In a three-axis camera gimbal, this arm joins the roll motor to the pitch motor. In mm, from the roll axis and the roll motor's face.

- Roll motor: 17 in diameter, two M2 screws 11 apart, and a 5 cable bush at the centre.
- Pitch motor: same face, lying 12.7 to the side of the roll axis; its axis crosses 21.2 in front of the roll motor's face.
- Roll stop: a grooved peg, 2 in diameter, 11.5 from the roll axis on the side away from the pitch motor.
- Pitch stop: a finger on the camera's cradle, 2.4 in diameter, circles the pitch axis at 12.7 radius. The arm must stop it 50° either side of the line back toward the roll motor.
- Leads: a rubber grommet, its neck 5 in diameter and 1.2 long, between the motors.
- Load: 4 N at the pitch axis in a hard landing.
- 3,000 a year; no press tools.

Two motor faces at right angles make this an angle bracket. Without press tools I laser-cut it from 1.21 mm 5052-H32 aluminium, which takes a tight fold, and bend it once with a 1.5 mm inside radius.

The width does a second job. At 50° the finger's centre is 12.7 × sin 50° = 9.7 mm from the middle, and less its 1.2 mm radius that leaves 8.5 mm. An arm 17 mm wide therefore stops the camera on its own edges, with no added piece.

The base runs 15 mm past the roll axis, which leaves 3.5 mm of sheet beyond the peg's centre. That hole is drilled to size, because the peg's grooves need a true bore to grip. A 5 mm hole in the flange, 7.5 mm up from the base, takes the grommet.

In a hard landing, 4 N × 21 mm twists the base. On a 17 × 1.21 mm section that gives about 10 MPa, far below yield.

The part in FreeCAD (millimetres):

```python
"""Roll arm."""

import math
import FreeCAD as App
import Part
from FreeCAD import Vector

GLUE = 0.1  # bond line
SHEET, SHEET_BEND, ARM_WIDTH = 1.21, 1.5, 17
GIMBAL_MOTOR_H = 8
GIMBAL_BOLT = 5.5
CABLE_BUSH = 5
CAMERA = 19
CRADLE_WALL, CRADLE_LEDGE = 1.2, 1.9
PITCH_FACE = CAMERA / 2 + 0.1 + CRADLE_LEDGE + CRADLE_WALL
ROLL_FACE, LEAD_HOLE = 20, 7.5  # the leads pass the arm's flange this far from its base
CAMERA_X = -8  # the camera stands off the roll axis by so much, and so balances the motors
ROLL_REACH = CAMERA_X + PITCH_FACE + GIMBAL_MOTOR_H
STOP_D = 2
STOP_GAP = 10
STOP_RADIUS, STOP_EDGE = STOP_D / 2 / math.sin(math.radians(STOP_GAP / 2)), 3.5


def rod_x(d, x0, x1, y, z):
    return Part.makeCylinder(d / 2, x1 - x0, Vector(x0, y, z), Vector(1, 0, 0))


def rod_z(d, z0, z1, x=0, y=0):
    return Part.makeCylinder(d / 2, z1 - z0, Vector(x, y, z0))


# width; the base's overhang; from its middle to the flange; the flange's height
width, overhang, reach, height = ARM_WIDTH, STOP_RADIUS + STOP_EDGE, ROLL_REACH, ROLL_FACE + ARM_WIDTH / 2
half = width / 2

# the holes in base and flange (along, across, d)
MOTOR_FACE = [(0, 0, CABLE_BUSH + GLUE), (0, GIMBAL_BOLT, 2.2), (0, -GIMBAL_BOLT, 2.2)]
in_base = [*MOTOR_FACE, (-STOP_RADIUS, 0, STOP_D)]
in_flange = [(LEAD_HOLE, 0, CABLE_BUSH), *[(ROLL_FACE, y, d) for _, y, d in MOTOR_FACE]]
BRACKET_CORNER = ARM_WIDTH / 2 - 0.5

# the bent sheet, seen from the side
outer = SHEET_BEND + SHEET
bend_x, bend_z = reach - SHEET_BEND, outer
diagonal = math.sqrt(0.5)


def point(x, z):
    return Vector(x, -half, z)


def bend(r, start, end):
    return Part.Arc(start, point(bend_x + r * diagonal, bend_z - r * diagonal), end).toShape()


p1 = point(-overhang, 0)
p2 = point(bend_x, 0)
p3 = point(reach + SHEET, bend_z)
p4 = point(reach + SHEET, SHEET + height)
p5 = point(reach, SHEET + height)
p6 = point(reach, bend_z)
p7 = point(bend_x, SHEET)
p8 = point(-overhang, SHEET)
profile = Part.Wire([
    Part.LineSegment(p1, p2).toShape(),
    bend(outer, p2, p3),
    Part.LineSegment(p3, p4).toShape(),
    Part.LineSegment(p4, p5).toShape(),
    Part.LineSegment(p5, p6).toShape(),
    bend(SHEET_BEND, p6, p7),
    Part.LineSegment(p7, p8).toShape(),
    Part.LineSegment(p8, p1).toShape(),
])
angle = Part.Face(profile).extrude(Vector(0, width, 0))

# only the edges at the four free corners are as long as the sheet is thick
corners = [e for e in angle.Edges if abs(e.Length - SHEET) < 1e-4]
angle = angle.makeFillet(BRACKET_CORNER, corners)

holes = [rod_z(d, -1, SHEET + 1, x, y) for x, y, d in in_base]
holes += [rod_x(d, reach - 1, reach + SHEET + 1, y, SHEET + z) for z, y, d in in_flange]
angle = angle.cut(holes)

result = angle
Part.show(result)
```
